Each car has two of these, so 40,000 a year. The piece stands along one side of a toy car's floor board and carries both axles.

Take the point midway between the axles as datum. The axles are 2 mm steel wire, 41 mm ahead and 41 mm behind, turning at 500 rpm without lubricant. The floor board's edge lies against the inner face; its tabs, 6 long and 2.5 thick, are centred 6.5 mm above each axle. A wheel hub of 3.8 mm diameter rubs on the outer face round each axle, and on one side a gear hub of 4.7 mm on the inner face.

Each axle seat bears up to 0.2 N. A child leaning on a wheel pushes 15 N along the axle into the face. The ground is 17 mm below the axles, and the car may be 140 mm long. Dry use; pressed on by hand.

At 0.2 N on a 2 mm axle and a 2.5 mm board, the bearing pressure is 0.04 MPa. Bare wood carries that, so the rail is laser-cut plywood with the axles running straight in it, and no bushes.

The holes are 2.3 mm. The 0.3 mm of play keeps the axles free. Round each hole the board drops into a lobe of 4.7 mm radius, which leaves 3.5 mm of wood round the axle and a full face for the hubs to rub on. Between the lobes the rail is only 10 mm high, which saves weight.

Slots of 5.9 × 2.4 mm grip the floor's tabs by 0.1 mm both ways. Between slot and axle hole 4.15 mm of wood remains. The rail is 101 mm long, and its upper corners are cut off by 4.2 mm.

The model, in build123d:

```python
"""Side rail. y = 0 is the height of the axles."""

from build123d import *

PLY = 2.5  # set to each batch of sheet as measured
GRIP = 0.1  # a slot is so much smaller than its tab, both ways
WHEELBASE = 82
AXLE_D = 2
AXLE_HOLE = 2.3  # dry plain bearing in the rail, at 0.04 MPa and 0.05 m/s
WHEEL_R = 17
MODULE = 0.5
GEAR_TEETH, PINION_TEETH = 50, 10
MESH_PLAY = 0.1
MOTOR_FLAT = 15
AXLE_Y, AXLE_Z = WHEELBASE / 2, WHEEL_R
SETTLING = (AXLE_HOLE - AXLE_D) / 2  # the body sinks so far onto its axles, which closes the mesh
MOTOR_Z = AXLE_Z + MODULE * (GEAR_TEETH + PINION_TEETH) / 2 + MESH_PLAY + SETTLING
DECK_TOP = MOTOR_Z - MOTOR_FLAT / 2
DECK_Z = DECK_TOP - PLY
RAIL_TAB = 6
RAIL_LEN, RAIL_H, RAIL_CHAMFER, LOBE_R = 101, 10, 4.2, 4.7
RAIL_RISE = 3.2  # above the deck


def slot(across, along):
    """A slot that grips a tab of that size."""
    with BuildSketch(mode=Mode.PRIVATE) as hole:
        Rectangle(across - GRIP, along - GRIP)
    return hole.sketch


middle = DECK_Z + PLY / 2 - AXLE_Z
with BuildPart() as rail:
    with BuildSketch() as outline:
        with Locations((0, DECK_TOP + RAIL_RISE - AXLE_Z)):
            Rectangle(RAIL_LEN, RAIL_H, align=(Align.CENTER, Align.MAX))
        chamfer(outline.vertices().group_by(Axis.Y)[-1], RAIL_CHAMFER)
        with Locations((-AXLE_Y, 0), (AXLE_Y, 0)):
            Circle(LOBE_R)
            Rectangle(2 * LOBE_R, middle, align=(Align.CENTER, Align.MIN))
            Circle(AXLE_HOLE / 2, mode=Mode.SUBTRACT)
        with Locations((-AXLE_Y, middle), (AXLE_Y, middle)):
            add(slot(RAIL_TAB, PLY), mode=Mode.SUBTRACT)
    extrude(amount=PLY)

result = rail.part
```
